At the bottom of a submerged chiller pump, a moulded chamber is open downward. This part closes it and lets the liquid in. Positions are in millimetres from the shaft's axis, heights from the chamber's rim.
- Chamber: 60 across its outside, with a side channel whose outer end is a radius of 8 round (40, 0).
- Wheel inside: vanes from radius 7.5 to 24.5, their edges 1 mm above the rim.
- A nut on the shaft, 8.1 over its corners, reaches 2.25 below the rim.
- Intake 6 L/min; pressure in the chamber up to 0.35 bar.
- Four M4 screws at (±22, ±29), heads below. The tank's floor is 7.5 below the rim.
- The pump is lifted through a hatch from x -53.5 to 68.5 and y -37 to 38, less a radius of 37 round (70, -44).
- Water or glycol, -10 to 40 °C.
- Quantity: 2,000 a year, without a press tool.

A flat cover with one inlet needs no mould. It is laser-cut from 1.5 mm stainless 304, tumbled and passivated for water and glycol.

The inlet is a 20 mm hole. Less the nut it leaves about 260 mm², so 6 L/min enters at 0.4 m/s. The plate still covers the vanes from radius 10 mm outward, which is most of their length. Below it 6 mm remain to the floor, and that gap round the hole, π x 20 x 6 = 377 mm², is wider than the hole itself.

The pressure pushes the plate off the chamber with 0.035 x π x 27.6² = 84 N, or 21 N on each screw. What leaks out at the rim stays in the tank.

The outline is a rounded hexagon of 104 x 70 mm. It covers chamber and channel, and its slanted sides pass the hatch's cut corner. Outline and holes are symmetrical, so the plate fits either way round and either face up.

CAD program (OpenSCAD, mm):

```openscad
// Inlet plate. Its underside lies at z = 0, and the chamber's rim rests on its top at z = 1.5.

$fn = 96;

SHEET = 1.5;
CLEAR = 4.5;  // M4
INLET_EYE = 20;
PILLARS = [for (x = [-22, 22], y = [-29, 29]) [x, y]];

eps = 0.1;

module outline() {
    offset(r = 12) offset(delta = -12)
        polygon([[56, 0], [26, 35], [-26, 35], [-56, 0], [-26, -35], [26, -35]]);
}

module hole(d) {
    translate([0, 0, -eps])
        cylinder(d = d, h = SHEET + 2 * eps);
}

module plate() {
    difference() {
        linear_extrude(SHEET) outline();
        hole(INLET_EYE);
        for (p = PILLARS)
            translate(p) hole(CLEAR);
    }
}

plate();
```
